- Each of a robot's two battery packs is pushed up from below onto a fixed connector. This part holds the connector and stops the pack.
- Datum: midway between two cross bars, at the height of their tops; x along the robot, z up, in mm.
- The bars are 40 wide, centred at x = ±89, each with an M4 thread there on the pack's middle line.
- The pack is 134 long in x, 88 wide and weighs 2.7 kg. Its top is at z = 110, with a groove across the top 30.4 wide and 2 deep. The groove's floor is rounded off by 4 at both ends of the pack, which clears the inside of a bend.
- The connector stands above the pack on a 40 x 30 body. Its nose, 30 x 12, reaches 12 down into the pack. Its ears are 3 thick with M4 clearance holes at x = ±26.
- A foam pad presses the pack up with at most 120 N.
- A cover lies above z = 127.
- Damp, with constant shaking. 100 a year.

A bridge from bar to bar does this with one strip of 2 mm 5052, laser-cut and bent four times into a hat. Milling it from solid would waste most of the block.

The strip is 30 mm wide, so it drops into the pack's groove and locates the pack across the robot. Its top lies flush with the pack at z = 110. The legs stand 0.3 mm clear of the pack's ends and guide it as it comes up. The feet lie on the bars, each with one M4 screw.

The connector's nose passes through an opening of 31 x 13 mm, 0.5 mm larger all round. Pressed-in M4 studs at x = ±26 hold its ears. Their heads are flush underneath, where ordinary screw heads would keep the pack from seating.

CAD program (CadQuery, mm):

```python
"""Battery strap, drawn where it sits in the robot: the brief's datum is at (231, 78, 186) here, and the axes run the same way."""

import cadquery as cq

SHEET = 2
BEND_R = 2
BELLY = 171
BAR_T = 15
BAR_TOP = BELLY + BAR_T
NUT_BAR = 142
JACK_BAR = 320
STRAP_Y = 78
BATTERY = (134, 88, 122)
BATTERY_X = (NUT_BAR + JACK_BAR) / 2
PAD_T = 3
STRAP_W = 30
DOCK_EARS = 26
DOCK_NOSE = (30, 12, 12)
CLEARANCE = 4.5  # M4, ISO 273 medium
STUD_HOLE = 4.01

STRAP_SEAT = BELLY + PAD_T + BATTERY[2] - SHEET  # the floor of the pack's groove
STRAP_TOP = STRAP_SEAT + SHEET

leg, toe = BATTERY[0] / 2 + 0.3, JACK_BAR - BATTERY_X + 10  # leg: to its inner face

# the bent sheet
strap = (
    cq.Workplane("XZ", origin=(BATTERY_X, STRAP_Y + STRAP_W / 2, 0))
    .polyline([
        (-toe, BAR_TOP),
        (-leg, BAR_TOP),
        (-leg, STRAP_SEAT),
        (leg, STRAP_SEAT),
        (leg, BAR_TOP),
        (toe, BAR_TOP),
        (toe, BAR_TOP + SHEET),
        (leg + SHEET, BAR_TOP + SHEET),
        (leg + SHEET, STRAP_TOP),
        (-leg - SHEET, STRAP_TOP),
        (-leg - SHEET, BAR_TOP + SHEET),
        (-toe, BAR_TOP + SHEET),
    ])
    .close()
    .extrude(STRAP_W)
)
bends = "|Y and (not <X) and (not >X)"
strap = strap.edges(bends).edges("(not <Z) and (not >Z)").fillet(BEND_R)
strap = strap.edges(bends).edges("<Z or >Z").fillet(BEND_R + SHEET)

# the window for the dock's nose
play = 0.5
dock_nose = (
    cq.Workplane("XY", origin=(BATTERY_X, STRAP_Y, STRAP_SEAT))
    .box(DOCK_NOSE[0] + 2 * play, DOCK_NOSE[1] + 2 * play, SHEET, centered=(True, True, False))
    .edges("|Z")
    .fillet(2 + play)
)

# clearance holes in the feet, and holes for the dock's clinch studs
screw_holes = (
    cq.Workplane("XY", origin=(0, STRAP_Y, BAR_TOP))
    .pushPoints([(NUT_BAR, 0), (JACK_BAR, 0)])
    .circle(CLEARANCE / 2)
    .extrude(SHEET)
)
stud_holes = (
    cq.Workplane("XY", origin=(BATTERY_X, STRAP_Y, STRAP_SEAT))
    .pushPoints([(-DOCK_EARS, 0), (DOCK_EARS, 0)])
    .circle(STUD_HOLE / 2)
    .extrude(SHEET)
)

result = strap.cut(dock_nose).cut(screw_holes).cut(stud_holes)
```
